The tower of a sheet loader has two welded side frames, made of 100 × 100 × 6 mm steel posts on 200 × 100 × 8 mm runners. This member joins them. It is welded square between their flat inner faces, which are 500 mm apart, with its centre line 170, 620, 1,130 or 1,580 mm above the floor. The machine's drive pushes on one side frame only, with up to 5.7 kN from front to back, and one member may have to pass half of that to the other frame. The tower stands indoors. Each machine has nine of them, so 270 are needed a year.

Half the thrust, 2.85 kN, bends the member into an S, with 2.85 × 0.25 = 0.71 kN m at each end. I use the posts' own section, 100 × 100 × 6 in S235. It has about 64 cm³, so the stress is 11 N/mm². A lighter tube would do for strength, but it would be one more section to stock, and it would join the posts with unequal walls.

The piece is sawn square to 500 mm. Once both ends are welded the tube is shut, and the air inside expands with the heat. A 6 mm hole in the middle of the underside lets it out. The S-shaped bending passes through zero there, so the hole costs no strength.

CAD program (build123d, mm):

```python
"""Cross rung."""

from build123d import *

PX = (1, 0, 0)
NX = (-1, 0, 0)
PY = (0, 1, 0)
PZ = (0, 0, 1)
NZ = (0, 0, -1)
HANG = (Align.CENTER, Align.CENTER, Align.MAX)
VENT = 6  # lets the air out of a tube that is welded shut
TOWER_W = 700
POST = 100
POST_WALL = 6
FRAME_IN = TOWER_W / 2 - POST


def place(x, y, z, up=PZ, along=None):
    """A place whose z points up and whose x points along."""
    return Location(Plane((x, y, z), x_dir=along or (PY if up in (PX, NX) else PX), z_dir=up))


def holes(d, depth, points, z=0, up=PZ):
    """Holes in the piece being built, sunk into a face that looks up; points without a height lie at z."""
    with Locations([place(*(*p, z)[:3], up) for p in points]):
        Cylinder(d / 2, depth, align=HANG, mode=Mode.SUBTRACT)


def tube(w, h, wall, length, start=0, end=0):
    """Hot-finished hollow section along x from 0, w along y; its ends lean by start and end degrees."""
    with BuildPart() as bar:
        with BuildSketch(Plane.YZ.offset(-2 * h)):
            RectangleRounded(w, h, 1.5 * wall)
            RectangleRounded(w - 2 * wall, h - 2 * wall, wall / 2, mode=Mode.SUBTRACT)
        extrude(amount=length + 4 * h)
        for x, lean, keep in ((0, start, Keep.TOP), (length, end, Keep.BOTTOM)):
            split(bisect_by=Plane((x, 0, 0), z_dir=Vector(PX).rotate(Axis.Y, lean)), keep=keep)
    return bar.part


w = POST
h = POST
wall = POST_WALL
length = 2 * FRAME_IN
start = 0
end = 0

with BuildPart() as bar:
    add(tube(w, h, wall, length, start, end))
    holes(VENT, wall, [(length / 2, 0, -h / 2)], up=NZ)

result = bar.part
```
